- Front half of a toy-like robot's left upper arm, posed by hand. Datum: shoulder centre; x outward, y forward, z up.
- Rear half meets it at y = 0. Its pocket for the end of the shoulder peg's tongue is 1.1 mm deep; in that pocket's floor, at (5.3, −12.2), a recess 4.6 mm wide goes down to 1.2 mm from the seam, then a 2.2 mm through hole. A 2 x 8 mm tapping screw enters there from behind, its head 2.8 mm from the seam.
- Shoulder peg: 11.6 mm ball at the datum. Its tongue, 2.2 thick and 7 wide, runs to a 4.6 mm hole at (5.3, −12.2); for the first 9 mm it is 3.8 x 8.4.
- Body: shoulder ring ends at x −3; the arm swings past it.
- Forearm turns on this arm about an axis through (6.7, −23.2), leaning 7° outward as it goes down. It offers a 9.7 mm bore in a wall 2.9 thick, an O-ring 9.5 x 1 at its top, and below it a pocket 12.6 wide, 3.1 deep.
- Load: 30 N sideways, 58 mm below the datum.
- 60,000 a year, indoors.

The pull reaches the peg through the tongue's hole: 30 x 58/13.3 = 130 N. So this half's boss reaches 1.2 mm past the seam and fills the hole through the whole tongue. The screw alone would have play there. A 1 mm cross rib braces the boss against both side walls.

The elbow is half of a hollow 9.5 mm journal, with a 12.8 mm collar above and a 12 mm head below, and the forearm closes round it. The load is 35 mm below the elbow, so the complete journal with its 1.5 mm wall sees 1.05 N·m, or 16 MPa.

ABS is tough enough for this and injection moulds well in a 1.5 mm shell. But a ball's seat that is solid up to the front skin would be up to about 4 mm thick, and would sink there in plain sight. So the seat is hollowed from the seam side until 1.5 mm of skin is left, and the ball rests on two ribs 0.9 mm thick, one across the arm and one upright below it. At the top a wall of at least 1.1 mm closes the hollow. Under the pull the ball presses outward on its seat with about 130 - 30 = 100 N, half of it on this half. Even if the rib across took all 50 N on 4 mm of its edge, it would see only 14 MPa. All features open towards the seam, so no slide is needed. Round the ball the shell ends on a sloping land, because a feather edge would fill badly and chip. Its inner edge stays 0.3 mm clear of the shoulder ring.

CAD program (CadQuery, mm):

```python
"""Left upper arm front, about the shoulder's centre. It is drawn with x outward and mirrored at the end, so that outward is -x in the result."""

import math
import cadquery as cq

THIN = 1.5  # limbs and inner parts
RIB = 1.2  # wall under the land, measured upright
SKIN_DRAFT = 1.5
DRAFT = 0.6  # ribs, bosses and cores
WELL_BOSS_D = 7  # screw wells
SPIGOT = 1.2  # a screw boss enters the other half by this
BOSS_D, PILOT_D, CLEAR_D = 4.4, 1.6, 2.2  # for 2 mm tapping screws
PLAY = 0.1  # between mouldings that stand still
SECTIONS = 16  # of a sculpted shell, from its seam to its crown
SHOULDER = (37, 0, 96.5)
ELBOW = (43.7, 0, 73.3)
ARM_SPLAY = 7  # the elbow's axis from plumb
SOCKET_X = 34
BALL_D = 11.6
TANG_T, TANG_W = 2.2, 7
TANG_ROOT_T, TANG_ROOT_W, TANG_ROOT_L = 3.8, 8.4, 9  # where it leaves the ball, it is thicker, and wider toward the outside
UPPER_ARM = [(4.2, 4.2, 1.2), (9, -1, 10), (13.9, -12.5, 25), (14.1, -20.2, 2), (-1.2, -22, 2.5), (-2.7, -13, 20), (-2.7, -5.8, 1.5)]
UPPER_ARM_DEEP = 9
SEAT_RIM = 17  # the arm ends round the ball on a land at this angle, in place of a feather edge
SEAT_RIBS = [(30, 0.9, 3, -3), (0.9, 5, 2.5, -5.5)]  # they carry the ball, in place of a lump that would sink: size along x and z, and middle
UPPER_SCREW = (5.3, -12.2)
BRACE_T = 1
STUD_D, STUD_AT = 4.6, (14.4, -13.6)
COLLAR_D, ELBOW_D, ELBOW_HEAD_D, ELBOW_HEAD_T, ELBOW_SEAT = 12.8, 9.5, 12, 2.6, 2.9  # collar, and what the forearm hides


def slope(degrees):
    return math.tan(math.radians(degrees))


def contour(corners, inset=0):
    """A closed wire in XY through corners (x, y, radius), moved inward by inset."""
    face = cq.Face.makeFromWires(cq.Wire.makePolygon([cq.Vector(x, y, 0) for x, y, _ in corners], close=True))
    for x, y, radius in corners:
        corner = min(face.Vertices(), key=lambda v: math.dist(v.toTuple()[:2], (x, y)))
        face = face.fillet2D(radius, [corner])
    wire = cq.Face.makeFromWires(face.outerWire()).outerWire()
    return wire.offset2D(-inset)[0] if inset else wire


def pillow(corners, depth, full, pole, inset=0, slant=(0, 0), count=64):
    """Half a body: its outline in XZ shrinks toward the pole as it rises to y = depth. full: how square it is along x and z (2 is an ellipse).
    slant: the rise, from middle to side, of its lower and upper edge, which all sections keep."""
    wire = contour(corners, inset + 1).offset2D(1)[0] if inset > 0.5 else contour(corners, inset)
    steps = range(count, 0, -1) if inset else range(count)
    points, box = wire.positions([k / count for k in steps]), wire.BoundingBox()
    depth -= inset
    reach = (min(box.xmax - pole[0], pole[0] - box.xmin), min(box.ymax - pole[1], pole[1] - box.ymin))

    def shrink(t):
        return [(1 - (0.995 * t) ** n) ** (1 / n) * (1 - t * depth * slope(SKIN_DRAFT) / max(r, 6)) for n, r in zip(full, reach)]

    heights = [math.sin(k * math.pi / 1200) ** 0.8 for k in range(601)]
    profile = [(t * depth, shrink(t)[0] * box.xlen / 2, shrink(t)[1] * box.ylen / 2) for t in heights]
    run = [0]
    for p, q in zip(profile, profile[1:]):
        run.append(run[-1] + math.dist(p, q))
    sections = []
    for k in range(SECTIONS):
        t = max(h for h, r in zip(heights, run) if r <= run[-1] * k / (SECTIONS - 1) + 1e-6)
        fx, fz = shrink(t)
        ring = []
        for p in points:
            u, v = (p.x - pole[0]) / reach[0], (p.y - box.ymin) / box.ylen
            rise = (slant[0] + (slant[1] - slant[0]) * v) * u
            ring.append(cq.Vector(pole[0] + (p.x - pole[0]) * fx, t * depth, pole[1] + (p.y - rise - pole[1]) * fz + rise * fx))
        edge = cq.Edge.makeSpline(ring, periodic=True, parameters=list(range(count + 1)))
        sections.append(cq.Wire.assembleEdges([edge]))
    return cq.Workplane(obj=cq.Solid.makeLoft(sections))


def blade(u, v, x, z, length, draft=DRAFT):
    """A rib or core blade along y, u by v at the seam (along x and z), that widens by its draft."""
    more = length * slope(draft)
    return (
        cq.Workplane("ZX", origin=(x, 0, z))
        .rect(v, u)
        .workplane(offset=length)
        .rect(v + 2 * more, u + 2 * more)
        .loft(ruled=True)
    )


def turned(profile, at, axis):
    """A body of revolution from (radius, height) points, about an axis through a point."""
    return (
        cq.Workplane(cq.Plane(at, normal=axis))
        .transformed((90, 0, 0))
        .polyline(profile)
        .close()
        .revolve(360, (0, 0), (0, 1))
    )


def beyond(axis=(0, 1, 0), at=(0, 0, 0), size=400):
    """All that lies on one side of a plane."""
    return cq.Workplane(cq.Plane(at, normal=axis)).rect(size, size).extrude(size / 2)


def screw_boss(x, z, depth):
    """What stands round a screw that enters from behind."""
    return cq.Workplane(obj=cq.Solid.makeCone(
        BOSS_D / 2, BOSS_D / 2 + depth * slope(DRAFT), depth, cq.Vector(x, 0, z), cq.Vector(0, 1, 0)))


def screw_spigot(x, z, root):
    """The boss's round end, from root inside the arm to its tip in the other half."""
    return turned([(0, SPIGOT), (BOSS_D / 2 - 0.3, SPIGOT), (BOSS_D / 2, SPIGOT - 0.3), (BOSS_D / 2, -root), (0, -root)], (x, 0, z), (0, -1, 0))


def screw_bore(x, z, depth):
    """The pilot hole, to that depth."""
    r, start = PILOT_D / 2 + 0.04, 0.4 - SPIGOT
    return turned([(0, -SPIGOT), (CLEAR_D / 2, -SPIGOT), (r, start), (r - (depth - start) * slope(DRAFT), depth), (0, depth)], (x, 0, z), (0, 1, 0))


def tang(more=0):
    """The flat tongue from the ball to the eye round the upper arm's screw."""
    angle = math.degrees(math.atan2(UPPER_SCREW[1], UPPER_SCREW[0]))
    length = math.hypot(*UPPER_SCREW)
    along = cq.Workplane("XZ").transformed((0, 0, angle))
    tongue = along.moveTo(length / 2, 0).rect(length, TANG_W + 2 * more).extrude(TANG_T / 2 + more / 4, both=True)
    eye = along.moveTo(length, 0).circle(WELL_BOSS_D / 2 + 0.2 + more).extrude(TANG_T / 2 + more / 4, both=True)
    root = (
        along.moveTo(0, -TANG_W / 2 - more)
        .rect(TANG_ROOT_L + more, TANG_ROOT_W + 2 * more, centered=False)
        .extrude(TANG_ROOT_T / 2 + more / 4, both=True)
    )
    return tongue.union(eye).union(root)


def shoulder_ball(more=0):
    r, back = BALL_D / 2 + more, SOCKET_X + PLAY - SHOULDER[0] - 4 * more
    return (
        cq.Workplane("XY")
        .moveTo(0, r)
        .threePointArc((r * math.sqrt(0.5), r * math.sqrt(0.5)), (r, 0))
        .lineTo(back, 0)
        .lineTo(back, r)
        .close()
        .revolve(360, (0, 0), (1, 0))
    )


def elbow_peg(inset=0):
    """Collar, journal and head on which the forearm turns."""
    collar, journal, head = COLLAR_D / 2 - inset, ELBOW_D / 2 - inset, ELBOW_HEAD_D / 2 - inset
    end = inset - ELBOW_SEAT - ELBOW_HEAD_T
    if inset:
        profile = [(0, 6), (collar, 6), (collar, 0.2 + inset), (journal, 0.1 + inset), (journal, end), (0, end - 0.1)]
    else:
        profile = [(0, 4.5), (collar, 4.5), (collar, 0.25), (journal, 0.15), (journal, -ELBOW_SEAT - 0.1), (head, -ELBOW_SEAT - 0.2), (head, end), (0, end - 0.2)]
    at = (ELBOW[0] - SHOULDER[0], 0, ELBOW[2] - SHOULDER[2])  # in the upper arm
    return turned(profile, at, (-slope(ARM_SPLAY), 0, 1))


def upper_arm_body(inset=0):
    body = pillow(UPPER_ARM, UPPER_ARM_DEEP, (2.5, 3.6), (5.4, -13), inset, slant=(1.1, 0), count=48)
    return body.union(elbow_peg(inset).intersect(beyond()))


def make_upper_arm():
    far = 12
    x, z = UPPER_SCREW

    room = upper_arm_body(THIN)
    for u, v, rib_x, rib_z in SEAT_RIBS:
        room = room.cut(blade(u, v, rib_x, rib_z, far, 0.5))  # the ball's seat
    room = (
        room.cut(beyond((-slope(SEAT_RIM), slope(DRAFT), 1), (0, 0, -RIB)))  # wall under the land
        .cut(screw_boss(x, z, far))
        .cut(blade(30, BRACE_T, x, z, far, 0.5))  # it braces the boss, on which the tang's eye pries, against both walls
    )

    stud = turned([(0, -2), (STUD_D / 2, -2), (STUD_D / 2, -0.4), (STUD_D / 2 - 0.5, -0.1), (0, 0)],
                  (STUD_AT[0], 0, STUD_AT[1]), (1, 0, slope(ARM_SPLAY)))
    return (
        upper_arm_body()
        .union(stud.intersect(beyond()))
        .cut(room)
        .cut(shoulder_ball(PLAY))
        .cut(tang(PLAY))
        .cut(beyond((-slope(SEAT_RIM), 0, 1)))
        .union(screw_spigot(x, z, 2))  # the boss passes through the tang's eye
        .cut(screw_bore(x, z, 7))
    )


piece = make_upper_arm()

result = piece.mirror("YZ")
```
